- Carries a tracked robot on the inside of its rubber belt, and guides the belt.
- Datum: the wheel's middle plane.
- The belt has a row of central lugs, 12 mm deep and 15 mm wide where they leave it.
- Two rubber tyres are bonded on: 84 mm bore, 96 mm outside, 18 mm wide.
- Two sealed stainless bearings, 12 x 32 x 10 mm, lie from 16 to 26 mm each side of the middle. An 18 mm spacer tube joins their inner rings, which stand still while the wheel turns.
- Up to 1,700 N, which a stone may put on one tyre alone.
- Water and grit, -10 to 50 °C.
- 160 a year.

The lugs split the wheel in two. A 20 mm groove gives them at least 2.5 mm each side, and it goes down to 38 mm diameter, far below their tips, so grit has somewhere to go. What remains is two discs on a waist with a 9.5 mm wall.

Each tyre sits from 14 to 32 mm off the middle, right over a bearing, so a load on one tyre goes almost straight into the bearing under it. A collar 2 mm high stops the tyre on the groove's side.

I turn it from 6061 bar; 160 a year does not call for a casting. Each tyre seat is cut in one chucking with the bearing seat under it, so they run true.

The outer rings turn under their load and would creep in a loose seat. The seats are 31.97 mm. From 20 to 50 °C aluminium outgrows the steel by about 0.012 mm, so a pair of nominal size still grips. Shoulders touch only the outer rings. Both faces are dished 6 mm, and the outer disc has four 5 mm holes.

CAD program (build123d, mm):

```python
"""Wheel. It turns about z, which points away from the robot; its middle plane lies at z = 65."""

from build123d import *

UP = (Align.CENTER, Align.CENTER, Align.MIN)
BELT_MID = 65
RIM_D = 84
WHEEL_W = 64
LUG_GAP = 20
TYRE_W = 18
WHEEL_BEARING, WHEEL_SPACER, WHEEL_DISH = (12, 32, 10), (12.2, 18), 6  # bore, outside, width; bore, outside; depth of the dished faces
WHEEL_GRIP = 0.03
WHEEL_IN, WHEEL_OUT = BELT_MID - WHEEL_W / 2, BELT_MID + WHEEL_W / 2
GAP_IN, GAP_OUT = BELT_MID - LUG_GAP / 2, BELT_MID + LUG_GAP / 2
SEAT_IN, SEAT_OUT = WHEEL_IN + WHEEL_DISH, WHEEL_OUT - WHEEL_DISH
SPACER_IN = SEAT_IN + WHEEL_BEARING[2]
SPACER_OUT = SEAT_OUT - WHEEL_BEARING[2]
WHEEL_WAIST, WHEEL_HOLE, TYRE_SEAT = 38, WHEEL_SPACER[1] + 1, RIM_D - 0.1
DRAINS, DRAIN_D, DRAIN_R = 4, 5, 28  # small holes in each wheel's outer face
BEARING_SEAT = WHEEL_BEARING[1] - WHEEL_GRIP
WHEEL_BORE = [(BEARING_SEAT, SEAT_OUT, 0.6), (BEARING_SEAT, SPACER_OUT), (27, SPACER_OUT), (27, SPACER_OUT - 1), (WHEEL_HOLE, SPACER_OUT - 1),
              (WHEEL_HOLE, SPACER_IN + 1), (27, SPACER_IN + 1), (27, SPACER_IN), (BEARING_SEAT, SPACER_IN), (BEARING_SEAT, SEAT_IN, 0.6)]
WHEEL = [(66, WHEEL_IN, 1), (TYRE_SEAT, WHEEL_IN, 1), (TYRE_SEAT, WHEEL_IN + TYRE_W), (RIM_D + 4, WHEEL_IN + TYRE_W), (RIM_D + 4, WHEEL_OUT - TYRE_W),
         (TYRE_SEAT, WHEEL_OUT - TYRE_W), (TYRE_SEAT, WHEEL_OUT, 1), (66, WHEEL_OUT, 1), (66, SEAT_OUT), *WHEEL_BORE, (66, SEAT_IN)]


def chamfered(profile):
    """The corners of a half section as (radius, z), with its chamfers cut."""
    corners, points = [Vector(p[0] / 2, p[1]) for p in profile], []
    for k, corner in enumerate(corners):
        if len(profile[k]) > 2:
            points += [corner + (corners[j] - corner).normalized() * profile[k][2] for j in (k - 1, (k + 1) % len(corners))]
        else:
            points.append(corner)
    return [(p.X, p.Y) for p in points]


def half_section(profile):
    with BuildSketch(Plane.XZ) as sketch:
        Polygon(*chamfered(profile), align=None)
    return sketch.sketch


def rod(d, start, end, mode=Mode.ADD):
    with Locations((0, 0, start)):
        Cylinder(d / 2, end - start, align=UP, mode=mode)


def bore(d, start, end):
    rod(d, start, end, Mode.SUBTRACT)


def groove(root, start, end):
    revolve(half_section([(root, start), (root + 60, start), (root + 60, end), (root, end)]), Axis.Z, mode=Mode.SUBTRACT)


def twin_wheel(profile):
    with BuildPart() as part:
        revolve(half_section(profile), Axis.Z)
        groove(WHEEL_WAIST, GAP_IN, GAP_OUT)
    return part.part


with BuildPart() as part:
    add(twin_wheel(WHEEL))
    with PolarLocations(DRAIN_R, DRAINS):
        bore(DRAIN_D, GAP_OUT, SEAT_OUT)

result = part.part
```
